Tempering water reaches a moving cell block through two soft hoses, and this fitting connects each of them. Two per unit, 300 a year.
- Hose: 5 mm bore, water at 2 bar, flexing as the block travels.
- Free passage: at least 3 mm.
- Port in the anodised aluminium block: M6 thread from 2.5 to 9.5 mm below the face, plain 6.2 mm bore above it, and a recess 8.6 mm wide and 0.8 mm deep for a 6 × 1 mm O-ring.
- The second port is 10.4 mm away, centre to centre, and carries the same fitting.
- At one end of the travel the fitting passes over a cover that lies 9.7 mm below the lower port's centre.
- It must be tightened with a spanner from the side.

Port spacing limits everything that is round here. The flange is 10 mm, which covers the O-ring's recess and leaves 0.4 mm to its neighbour.

The barb is turned from 6061-T6 and anodised, the same metal as the block it stays wet with. Its flange seats on the face, so the O-ring is squeezed by 0.2 mm and no more. The shank is 8 mm long.

A 6 mm barb stretches the 5 mm hose by a fifth. Its 3 mm taper starts at 5 mm, so the hose slips on, and the 5.2 mm stem behind it lets the hose close again. The 3.3 mm bore meets the passage and leaves 0.85 mm of wall at the tip.

A hexagon, 7 mm across flats, is milled on a collar in front of the flange. The neighbour's 8 mm collar leaves only 2.9 mm beside a flat (10.4 − 4 − 3.5), and the jaws of a common 7 mm spanner are about 5 mm wide, so such a spanner cannot swing round the second fitting once the first is in. Two flats would ask for 180° before the next grip; the hexagon asks for 60°. Put on from the side away from the neighbour, jaws that reach 4 mm past the fitting's centre can swing 39° either way before they touch the other collar (10.4 × cos 39° = 8.1, and 4 + 4 = 8 is needed). That makes 78°, so the common spanner tightens both fittings. The fitting stands out 14.5 mm.

The part in FreeCAD (millimetres):

```python
"""Hose barb."""

import math

import FreeCAD as App
import Part
from FreeCAD import Vector

PORT_THREAD = 6
BARB_FLANGE_D, BARB_FLANGE_T, BARB_COLLAR_D, BARB_COLLAR_L, BARB_AF = 10, 2, 8, 3, 7
BARB_L, BARB_STEM_D, BARB_D, BARB_TIP_D, BARB_CONE_L, BARB_BORE, BARB_THREAD_L = 14.5, 5.2, 6, 5, 4, 3.3, 8  # for hose of 5 bore


def turned(profile):
    """A solid of revolution about z through (diameter, z)."""
    points = [Vector(0, d / 2, z) for d, z in profile]
    face = Part.Face(Part.makePolygon(points + points[:1]))
    return face.revolve(Vector(0, 0, 0), Vector(0, 0, 1), 360)


BARB_NECK = BARB_FLANGE_T + BARB_COLLAR_L

part = turned([
    (BARB_BORE, -BARB_THREAD_L), (PORT_THREAD - 1.2, -BARB_THREAD_L), (PORT_THREAD, 0.6 - BARB_THREAD_L), (PORT_THREAD, 0),
    (BARB_FLANGE_D, 0), (BARB_FLANGE_D, BARB_FLANGE_T), (BARB_COLLAR_D, BARB_FLANGE_T), (BARB_COLLAR_D, BARB_NECK),
    (BARB_STEM_D, BARB_NECK), (BARB_STEM_D, BARB_L - BARB_CONE_L), (BARB_D, BARB_L - BARB_CONE_L), (BARB_D, BARB_L - BARB_CONE_L + 1), (BARB_TIP_D, BARB_L), (BARB_BORE, BARB_L),
])

# a hexagon, as the neighbour leaves a spanner only 78 degrees to swing
corner_radius = BARB_AF / 2 / math.cos(math.radians(30))
corners = [
    Vector(corner_radius * math.cos(math.radians(60 * i)), corner_radius * math.sin(math.radians(60 * i)), BARB_FLANGE_T)
    for i in range(6)
]
hexagon = Part.Face(Part.makePolygon(corners + corners[:1])).extrude(Vector(0, 0, BARB_COLLAR_L))
around = Part.makeCylinder(BARB_FLANGE_D, BARB_COLLAR_L, Vector(0, 0, BARB_FLANGE_T)).cut(hexagon)
part = part.cut(around).removeSplitter()

result = part
Part.show(result)
```
